Under the frame screws of a racing quadcopter, something must keep small steel heads from crushing the laminate sheet.

- Screw: M3 button head, 5.7 mm across and 1.65 mm high, 8 mm long under the head.
- Sheet: 1.5 mm thick with a 3.2 mm hole.
- Behind the sheet is a threaded spacer; at least 4.5 mm of the screw must enter it.
- The craft lands on six of these screws, on grass or hard ground. The steel heads should touch first, not this part.
- The sides of the heads should be shielded from knocks.
- It is visible all over the frame, so its look counts.
- 36,000 a year.

Spreading the load comes first. An 8 mm face bears on (8² - 3.2²) / (5.7² - 3.2²) = 2.4 times the area of the bare head.

The screw's length limits the thickness beneath the head to 2 mm. I take 1.5 mm, which leaves 8 - 1.5 - 1.5 = 5 mm in the spacer.

A rim round the head makes the washer a cup, 2.6 mm high, with a recess 6 mm wide and 1.1 mm deep. It shields the lower part of the head, which still stands 0.55 mm proud and meets the ground first. The outer top edge has a 0.5 mm chamfer, so it doesn't catch.

At this number a bar lathe suits it: drill, counterbore and part off from 8 mm 6061-T6 rod, then tumble and anodise blue.

The model, in FreeCAD:

```python
"""Cup washer."""

import FreeCAD as App
import Part
from FreeCAD import Vector

M3_CLEAR = 3.2
CUP_D, CUP_H, CUP_FLOOR, CUP_RECESS_D, CUP_EDGE = 8, 2.6, 1.5, 6, 0.5

cup = Part.makeCylinder(CUP_D / 2, CUP_H)
top_edge = [e for e in cup.Edges if abs(e.BoundBox.ZMin - CUP_H) < 0.01]
cup = cup.makeChamfer(CUP_EDGE, top_edge)

hole = Part.makeCylinder(M3_CLEAR / 2, CUP_H + 2, Vector(0, 0, -1))
recess = Part.makeCylinder(CUP_RECESS_D / 2, CUP_H - CUP_FLOOR + 1, Vector(0, 0, CUP_FLOOR))
cup = cup.cut(recess).cut(hole)

result = cup
Part.show(result)
```
